- Front door of a sealed control cabinet, IP55, in a paint mixing room; it also carries the operator's screen.
- Datum: cabinet centre line and underside.
- Cabinet front: 508 wide, 397 high, with a flat lip 20 mm wide all round. A weld-on hinge, 380 long, runs up the left edge.
- Keyboard keys below reach z = 1.
- Seal: a foam bead, 12 wide and 14.4 high, to be squeezed by about a quarter; 10 kPa.
- Screen: 3.5 kg, covering x = ±226 and z = 138 to 428, its back 20 mm off the door. Bracket screws M5 at x = ±18, z = 165 and 325; cable gland M25 at x = 0, z = 235.
- Two quarter-turn latches, 19 mm barrels with flats, cams 61 long: a keyed knob, 36 across and 44 proud, and a flat lever, 18.2 proud.
- An M5 earth stud.
- Volume: 60 a year.

A shallow pan gives a thin door its stiffness and sets the seal's squeeze. It is 1.52 mm 304, laser-cut and folded on all four sides, and needs no paint.

The flanges are 11 mm deep and stop 1 mm off the cabinet's lip. The bead is left 10.5 mm, a squeeze of 27%. Over its 1,710 mm length that takes 10 kPa x 12 x 1,710 = 205 N, shared by hinge and latches.

The lower edge is at z = 6, so the door swings 5 mm above the keys. The price is that the bead bears on only 9 of its 12 mm along the bottom.

Both latches are at x = 182, where their cams reach 9 mm behind the lip. The knob is at z = 82, below the screen. The lever, at z = 305, is flat enough to turn behind it. Two flats in each hole keep the barrels from turning.

The model, in FreeCAD:

```python
"""Door."""

import FreeCAD as App
import Part
from FreeCAD import Vector

COVER_T = 1.52
BEND_R = 1.6
CLEAR = {3: 3.4, 4: 4.5, 5: 5.5, 6: 6.6, 8: 9}  # clearance holes
M25_FINE = (25, 1.5)
CABINET_X = 254
CABINET_D = 190
CABINET_H = 397
DOOR_D = 11
DOOR_GAP = 1
DOOR_LOW = 6
DOOR_Y = -CABINET_D - DOOR_GAP - DOOR_D
LATCH_AT = (182, 82)
LATCH_D = 19
UPPER_LATCH_AT = (LATCH_AT[0], 305)
BRACKET_SCREWS = (18, (165, 325))
DOOR_GLAND_Z = 235
DOOR_EARTH_AT = (-190, 200)
SIDES = (-1, 1)


def holes(spots, d, depth=8):
    """Cylinders at (x, z) on the door's front, to both sides of it."""
    return [Part.makeCylinder(d / 2, 2 * depth, Vector(x, DOOR_Y - depth, z), Vector(0, 1, 0)) for x, z in spots]


def fold(x, z, angle, length):
    """A bend and its square flange, folded back from the sheet's edge.
    The edge is centred at (x, z); the angle about y turns the flange's outward side from +x."""
    r = BEND_R + COVER_T
    axis_y = DOOR_Y + r
    back = DOOR_Y + DOOR_D
    low = -length / 2
    c = 0.5 ** 0.5
    p = [
        Vector(0, DOOR_Y, low),
        Vector(r, axis_y, low),
        Vector(r, back, low),
        Vector(BEND_R, back, low),
        Vector(BEND_R, axis_y, low),
        Vector(0, DOOR_Y + COVER_T, low),
    ]
    section = Part.Wire([
        Part.Arc(p[0], Vector(r * c, axis_y - r * c, low), p[1]).toShape(),
        Part.LineSegment(p[1], p[2]).toShape(),
        Part.LineSegment(p[2], p[3]).toShape(),
        Part.LineSegment(p[3], p[4]).toShape(),
        Part.Arc(p[4], Vector(BEND_R * c, axis_y - BEND_R * c, low), p[5]).toShape(),
        Part.LineSegment(p[5], p[0]).toShape(),
    ])
    flange = Part.Face(section).extrude(Vector(0, 0, length))
    flange.Placement = App.Placement(Vector(x, 0, z), App.Rotation(Vector(0, 1, 0), angle))
    return flange


def pan(xs, zs):
    """The rectangular front sheet with four square flanges, by outside sizes."""
    s = BEND_R + COVER_T  # from the outer faces' corner to where the bend begins
    x0, x1, z0, z1 = xs[0] + s, xs[1] - s, zs[0] + s, zs[1] - s
    xm, zm = (x0 + x1) / 2, (z0 + z1) / 2
    sheet = Part.makeBox(x1 - x0, COVER_T, z1 - z0, Vector(x0, DOOR_Y, z0))
    return sheet.multiFuse([
        fold(x0, zm, 180, z1 - z0),
        fold(xm, z1, -90, x1 - x0),
        fold(x1, zm, 0, z1 - z0),
        fold(xm, z0, 90, x1 - x0),
    ]).removeSplitter()


BRACKET_SPOTS = [(side * BRACKET_SCREWS[0], z) for side in SIDES for z in BRACKET_SCREWS[1]]

door = pan((-CABINET_X, CABINET_X), (DOOR_LOW, CABINET_H))

# two flats keep each latch from turning
cutters = []
width, height = LATCH_D + 1, LATCH_D - 2.6
for x, z in (LATCH_AT, UPPER_LATCH_AT):
    flats = Part.makeBox(width, 10, height, Vector(x - width / 2, DOOR_Y - 5, z - height / 2))
    cutters.append(holes([(x, z)], LATCH_D + 0.4)[0].common(flats))

cutters += holes(BRACKET_SPOTS, CLEAR[5])
cutters += holes([(0, DOOR_GLAND_Z)], M25_FINE[0] + 0.4)
cutters += holes([DOOR_EARTH_AT], 5)
for cutter in cutters:
    door = door.cut(cutter)

result = door
Part.show(result)
```
